Three 1000 W halogen lamps heat a wafer platen from outside its vacuum chamber. This window lets their light in and keeps the air out.

- Chamber side: 1 Torr, with oxygen and CF4 radicals. Lamp side: atmosphere.
- The window is pressed against a PTFE cushion, 159 mm inside and 168.6 outside, so its support radius is about 80 mm.
- An FKM ring 151 × 3 seals on the same face. The opening within is 144 mm.
- Round the edge stands a PTFE liner with a bore of 166.4 mm. A rubber ring of 1.5 mm cord, 164 mm inside, centres the window there and must not be cut when the window is pushed in. The ring lies on a step in the liner, whose bore is only 164.6 mm from there to the lamp side.
- Fitters must be able to insert it either way up.
- The wafer above reaches 250 °C.
- 24 a year.

Quartz passes the lamps' light, bears the heat and stands up to sudden changes of temperature. The disc is cut from polished plate, and a form wheel grinds its edge.

The thickness of 12 mm follows from the air load. For a disc resting on its rim the stress is 1.19 × 0.101 × (80/12)² = 5.3 MPa, which is low for quartz and leaves room for small scratches.

The diameter is 164 mm. It leaves (166.4 − 164)/2 = 1.2 mm to the liner at the ring, so the 1.5 mm centring ring is squeezed by 0.3 mm. Past the liner's step (164.6 − 164)/2 = 0.3 mm is left.

A sharp edge would cut that ring. Both ends therefore have a lead-in of 15° over 1.6 mm, blended into the side with R2. It drops 0.43 mm, more than the squeeze, so the edge starts inside the ring. With a lead-in at each end the window goes in either way up.

Left sharp, the corner where each lead-in meets the flat face would stand at 105°. It could chip or cut a finger, and it would start only 0.43 − 0.3 = 0.13 mm inside the ring, so a window held further off centre would set it on the rubber. The liner lets the window stand up to 1.2 mm off centre, where even a corner broken by 0.2 mm at 45° would meet the ring. Both corners are therefore rounded with R0.5, by the same form wheel, and the rubber meets no corner at all. The flat face still reaches 81.2 mm from the axis, past the support radius of 80 mm.

CAD program (build123d, mm):

```python
"""Lamp window."""

from functools import cache
from math import radians, tan
from build123d import *

WINDOW_D = 164
WINDOW_T = 12
LEAD_IN, LEAD_IN_ANGLE, LEAD_IN_BLEND = 1.6, 15, 2  # ISO 3601-2, on window and liner, for the centring ring between them
LEAD_IN_DROP = LEAD_IN * tan(radians(LEAD_IN_ANGLE))
LEAD_IN_ROUND = 0.5  # where a lead-in meets the flat face, so that no corner cuts the ring or a finger
HERE = Location()


def turned(profile, mode=Mode.ADD, at=HERE):
    """A profile of (r, z) revolved about z; a third number rounds that corner."""
    with BuildSketch(Plane(at * Plane.XZ.location)) as section:
        Polygon(*[c[:2] for c in profile], align=None)
        for r, z, radius in [c for c in profile if len(c) == 3]:
            fillet(section.vertices().sort_by_distance((r, z, 0))[0], radius)
    revolve(section.sketch, Axis(at.position, Plane(at).z_dir), mode=mode)


@cache
def make_lamp_window():
    """Both ends have the lead-in for the edge ring, so that it goes in either way up."""
    r = WINDOW_D / 2
    with BuildPart() as window:
        turned([(0, 0), (r - LEAD_IN_DROP, 0, LEAD_IN_ROUND), (r, LEAD_IN, LEAD_IN_BLEND),
                (r, WINDOW_T - LEAD_IN, LEAD_IN_BLEND), (r - LEAD_IN_DROP, WINDOW_T, LEAD_IN_ROUND), (0, WINDOW_T)])
    return window.part


result = make_lamp_window()
```
